A raised trim runs down the flank of a robot's torso that visitors in front see on their left, and hides a light strip from them. Sizes run from the shoulder axis. The flank is 201 mm from the robot's middle there and draws in by 3° toward the front; the torso's face is 142 mm ahead, its foot 805 mm below, and its chest curves back at a radius of 95 mm from 10 mm below the axis. Over the axis the flank ends 100 mm up. Its edge is rounded at 8 mm along face, chest and top.

The strip stands 10 mm off the flank, 77 to 87 mm ahead. A 76 mm housing on the axis carries a ring, 138 mm across at its underside, 218.5 mm from the middle. The trim comes off forward with the front shell, from under that ring, which stays. At the axis a rear cover carries on its shape, with its face 218 mm from the middle. It only bears knocks indoors. One per robot, 600 a year.

A shallow shell some 830 mm long, at 600 a year, doesn't justify an injection mould. The trim is vacuum formed from ABS with a 2 mm wall, routed and painted. Its sides have 3° of draft and its outer edge a 13 mm radius, which the sheet follows without thinning at a sharp corner.

The outer face is square to the shoulder axis, not parallel to the flank. It therefore slides forward under the ring with a constant gap of 0.5 mm. Half of a 100 mm bore, open to the rear, clears the housing by 12 mm.

Below the shoulder the trim is a band 46 mm wide, from 134 to 88 mm ahead of the axis. It stands 22 to 24 mm off the flank, so the 10 mm strip behind it can't be seen from in front. The open rim is bonded to the flank, with 0.2 mm for the glue. The flank's edge is rounded at 8 mm, so the rim keeps 8 mm inside the flank's outline: its front is 134 mm ahead of the axis and its top 92 mm above it. At 137 and 98 mm it would overhang the rounding, and the gap at its outer edge would be 0.55 mm along the front and grow to 2.9 mm at the top, which is too wide to bond. The rear cover's designer is asked to match this outline: where the two meet, the cover's edge moves from 98 to 92 mm above the axis and from 111 to 96 mm below it.

The part in FreeCAD (millimetres):

```python
"""Left trim."""

import math
import FreeCAD as App
import Part
from FreeCAD import Vector


def sin(degrees):
    return math.sin(math.radians(degrees))


def cos(degrees):
    return math.cos(math.radians(degrees))


def tan(degrees):
    return math.tan(math.radians(degrees))


TORSO_HALF = 201
TORSO_DRAFT = 3
PARTING = -142
CHEST_TOP = 300
CHEST_R = 95
CHEST_SWEEP = 58
SHOULDER_UP = 310
TRIM_X, TRIM_FRONT, TRIM_BACK, TRIM_FOOT, TRIM_LOBE, TRIM_EDGE, TRIM_WALL = 218, -8, -54, -427, 92, 13, 2  # front and lobe keep the rim off the flank's rounded edge


def edges_on(shape, plane):
    to_local = plane.inverse()
    return [e for e in shape.Edges if all(abs(to_local.multVec(p).z) < 0.01 for p in e.discretize(5))]


def polar(radius, angle):
    return Vector(radius * cos(angle), radius * sin(angle), 0)


def trim_outline(grow, z):
    """In the plane of the right side wall, from the shoulder axis; grown outward by so much, at height z."""
    front, back, foot, chest = PARTING - TRIM_FRONT, PARTING - TRIM_BACK, TRIM_FOOT - SHOULDER_UP, CHEST_TOP - SHOULDER_UP
    nose, wrap = CHEST_R + TRIM_FRONT, 160  # the arc in front of the lobe; how far the lobe wraps round

    knee = Vector(front + nose, chest, 0)
    knee_end = 180 - CHEST_SWEEP

    # the crest leaves the knee tangentially and ends at the top of the lobe
    start, top = knee + polar(nose, knee_end), Vector(0, TRIM_LOBE, 0)
    chord = top - start
    crest_r = -chord.dot(chord) / (2 * chord.dot(polar(1, knee_end)))
    crest = start - polar(crest_r, knee_end)
    crest_end = math.degrees(math.atan2(top.y - crest.y, top.x - crest.x))

    lobe_r = TRIM_LOBE - 4
    lobe = top - polar(lobe_r, crest_end)
    lobe_end = crest_end - wrap

    lean = -lobe_end
    tail = lobe + polar(lobe_r, lobe_end)
    hollow_r = (tail.x - back) / (1 - cos(lean))
    hollow = tail + polar(hollow_r, lobe_end)

    corner = TRIM_EDGE + 4
    arcs = [  # centre, radius, first and last angle
        (knee, nose + grow, 180, knee_end),
        (crest, crest_r + grow, knee_end, crest_end),
        (lobe, lobe_r + grow, crest_end, lobe_end),
        (hollow, hollow_r - grow, 180 - lean, 180),
        (Vector(back - corner, foot + corner, 0), corner + grow, 0, -90),
        (Vector(front + corner, foot + corner, 0), corner + grow, -90, -180),
    ]
    up = Vector(0, 0, z)
    points = [[centre + polar(r, a) + up for a in (first, (first + last) / 2, last)] for centre, r, first, last in arcs]
    edges = []
    for i, (p1, p2, p3) in enumerate(points):
        edges.append(Part.Arc(p1, p2, p3).toShape())
        following = points[(i + 1) % len(points)][0]
        if p3.distanceToPoint(following) > 0.001:
            edges.append(Part.LineSegment(p3, following).toShape())
    return Part.Wire(edges)


TRIM_GAP = 0.18  # the bond line
TRIM_OUT = TRIM_X - TORSO_HALF
TRIM_FACE = App.Placement(Vector(TRIM_OUT * sin(TORSO_DRAFT), 0, TRIM_OUT * cos(TORSO_DRAFT) - TRIM_GAP),
                          App.Rotation(Vector(0, 1, 0), TORSO_DRAFT))


def trim_body(wall=0):
    below, draft, height = 20 + wall, 3, 54
    grow = below * tan(draft) - wall
    body = Part.makeLoft([trim_outline(grow, -below),
                          trim_outline(grow - height * tan(draft), height - below)], True, True)
    face = TRIM_FACE.multiply(App.Placement(Vector(0, 0, -wall), App.Rotation()))
    above = Part.makeBox(400, 1000, 100, Vector(-200, -800, 0)).transformed(face.toMatrix())
    body = body.cut(above).Solids[0]
    return body.makeFillet(TRIM_EDGE - wall, edges_on(body, face))


TRIM_BORE = 100


def make_right_trim():
    """The right trim parts where the torso does, over and under the shoulder, so that its front comes off with the torso's"""
    trim = trim_body().cut(trim_body(TRIM_WALL))
    trim = trim.common(Part.makeBox(200, 1000, 100, Vector(-200, -800, 0)))
    return trim.cut(Part.makeCylinder(TRIM_BORE / 2, 16, TRIM_FACE.Base - Vector(0, 0, 8)))


piece = make_right_trim()

result = piece.mirror(Vector(0, 0, 0), Vector(1, 0, 0))
Part.show(result)
```
